A helmet's head band hangs from three pegs and swings on them as the wearer adjusts it. Each peg is pushed up by hand through an eye of the band, 7 mm high with a 5.2 mm bore (in one eye drawn out to 7.1 mm), into a socket in the rim or, at the back, 52 mm above it, and has to stay there for good without tools or glue. Seen from the socket's lower face, its bore is 4.2 mm in diameter and 8 mm deep, and opens into a chamber 5.6 mm wide and 2.8 mm high. The eye must turn freely just below that face, under a sideways pull of 15 N, in rain and sweat at -20 to +50 °C. The sockets are nylon and swell a little with damp. Plan for 180,000 pegs a year.

Acetal springs well and runs freely against nylon, so one moulded piece can be pivot and snap.

The pivot is 5 mm in diameter and 7.6 mm long, which leaves the eye 0.3 mm above and below; an 8 mm head carries it. The shank above is 4 mm. At its root the pull gives 15 × 3.8 / 6.3 = 9 MPa.

A slit of 1.4 mm splits the shank into two prongs, 1.3 mm thick and about 7 mm long up to the barbs. The barbs are 5 mm across and 3 mm wide. Their corners have to clear the bore too, so each prong bends in by 0.53 mm on the way through, at about 2 % strain. They catch 8.25 mm up, 0.25 mm past the land, so that swelling can't keep them from opening. That play also lets a pull across the slit tip the peg by about 3°, until its shoulder and one barb hold it, 5 mm apart. The prong then carries 15 × 3.8 / 5 = 11 N at the edge of its barb, which stresses it to some 30 MPa: well above the 9 MPa at the root, but below acetal's yield, about 45 MPa at 50 °C.

The mould is parted along the peg's axis and opens along the slits, so no slide is needed. A second slot cores out the pivot.

The model, in FreeCAD:

```python
"""Band peg. It goes up through an eye of the band and snaps open in the socket's chamber."""

import FreeCAD as App
import Part
from FreeCAD import Vector

PEG_D = 5
PEG_PLAY = 0.1
PEG_BARB = 0.4
PEG_SLIT = 1.4
PEG_HEAD = 1.5
PEG_HEAD_D = 8
PEG_FLOAT = 0.25  # end play under the barbs, so that they always snap open
BUSH_BORE = 4.2
BUSH_H = 8
EYE_H = 7
EYE_GAP = 0.3

r, head, catch = BUSH_BORE / 2 - PEG_PLAY, -EYE_H - 2 * EYE_GAP, BUSH_H + PEG_FLOAT
barb = BUSH_BORE / 2 + PEG_BARB

profile = [
    (0, head - PEG_HEAD), (PEG_HEAD_D / 2, head - PEG_HEAD + 0.2), (PEG_HEAD_D / 2, head - 0.05),
    (PEG_D / 2, head), (PEG_D / 2, 0), (r, 0), (r, catch), (barb, catch),
    (barb, catch + 0.4), (r - 0.4, catch + 2.2), (0, catch + 2.2),
]
points = [Vector(x, 0, z) for x, z in profile]
peg = Part.Face(Part.makePolygon(points + points[:1])).revolve(Vector(0, 0, 0), Vector(0, 0, 1), 360)


def slit(z, length):
    """Upright slot with round ends, centred on height z, right through the peg along X."""
    x, w = -PEG_D, PEG_SLIT / 2
    bottom, top = z - length / 2 + w, z + length / 2 - w
    outline = [
        Part.LineSegment(Vector(x, w, bottom), Vector(x, w, top)),
        Part.Arc(Vector(x, w, top), Vector(x, 0, top + w), Vector(x, -w, top)),
        Part.LineSegment(Vector(x, -w, top), Vector(x, -w, bottom)),
        Part.Arc(Vector(x, -w, bottom), Vector(x, 0, bottom - w), Vector(x, w, bottom)),
    ]
    wire = Part.Wire([curve.toShape() for curve in outline])
    return Part.Face(wire).extrude(Vector(2 * PEG_D, 0, 0))


# the slit between the prongs, and a core through the pivot
slits = [slit(BUSH_H, 2 * BUSH_H - 2), slit(head / 2, EYE_H - 1.5)]

flats = [
    Part.makeBox(2, 2 * PEG_D, 3, Vector(x - 1, -PEG_D, catch - 0.5))
    for x in (r + 0.5, -r - 0.5)
]

result = peg.cut(slits).cut(flats).removeSplitter()
Part.show(result)
```
